- Two of these, 14 mm apart, join a lamp's upper arm to the tipping joint of its head.
- Datum: the lower arm pivot, x forward, z up. The upper pivot is at (-16, 37). Both have M4 screws and 12 mm friction washers that need full support.
- The head tips about an M5 bolt at (22, 34.5), which squeezes the plates on the joint with 650 N.
- A 4 mm slotted spring pin at (17, 17) crosses both plates, stops the tipping and must stay tight.
- Worst load: the head's weight and a hand's push bring 2 Nm to the arm's bars when they are only 12 mm apart. The lower pivot then takes 160 N along a line 49 degrees below level.
- Indoors, visible, white.
- 40,000 a year.

Four holes in one plane make this a flat blank: 1.5 mm DC01 sheet, cut in one die, tumbled and powder coated. The same piece serves on both sides.

The outline is a V that joins the holes and leaves out the metal between its legs. Round each arm pivot at least 6 mm remains to the edge, so the washers lie wholly on the plate. All outer corners are rounded.

The pivot holes are 4.3 mm and the bolt's 5.3 mm, for easy assembly after coating. The pin's hole is 4.0 mm and is masked, since paint would spoil its press fit.

The weakest section runs through that hole. The 160 N passes 24 mm from it and makes 3.8 Nm, half of it in each plate. On about 35 mm³ that gives 55 MPa, well inside what this steel bears.

CAD program (CadQuery, mm):

```python
"""Neck plate, drawn lying flat: the brief's z is y here, and z runs through the sheet."""

import cadquery as cq

SHEET = 1.5
PIVOT_HOLE = 4.3
STOP_D = 4
UPPER_PAIR = cq.Vector(-16, 0, 37)
NECK_BOLT = cq.Vector(22, 0, 34.5)
TILT_PIN = cq.Vector(17, 0, 17)
NECK = [(-23, 45, 7), (44, 46.5, 11), (2, -11, 6), (-9, -2, 6), (13, 28, 3), (-23, 30, 7)]  # x, z, corner radius
TILT_HOLE = 5.3


plate = cq.Workplane("XY").polyline([c[:2] for c in NECK]).close().extrude(SHEET)
for x, y, r in NECK:
    plate = (
        plate.edges("|Z")
        .edges(cq.selectors.NearestToPointSelector((x, y, SHEET / 2)))
        .fillet(r)
    )

plate = (
    plate.faces(">Z")
    .workplane(origin=(0, 0, 0))
    .pushPoints([(0, 0), (UPPER_PAIR.x, UPPER_PAIR.z)])
    .hole(PIVOT_HOLE)
    .faces(">Z")
    .workplane(origin=(0, 0, 0))
    .pushPoints([(NECK_BOLT.x, NECK_BOLT.z)])
    .hole(TILT_HOLE)
    .faces(">Z")
    .workplane(origin=(0, 0, 0))
    .pushPoints([(TILT_PIN.x, TILT_PIN.z)])
    .hole(STOP_D)
)

result = plate
```
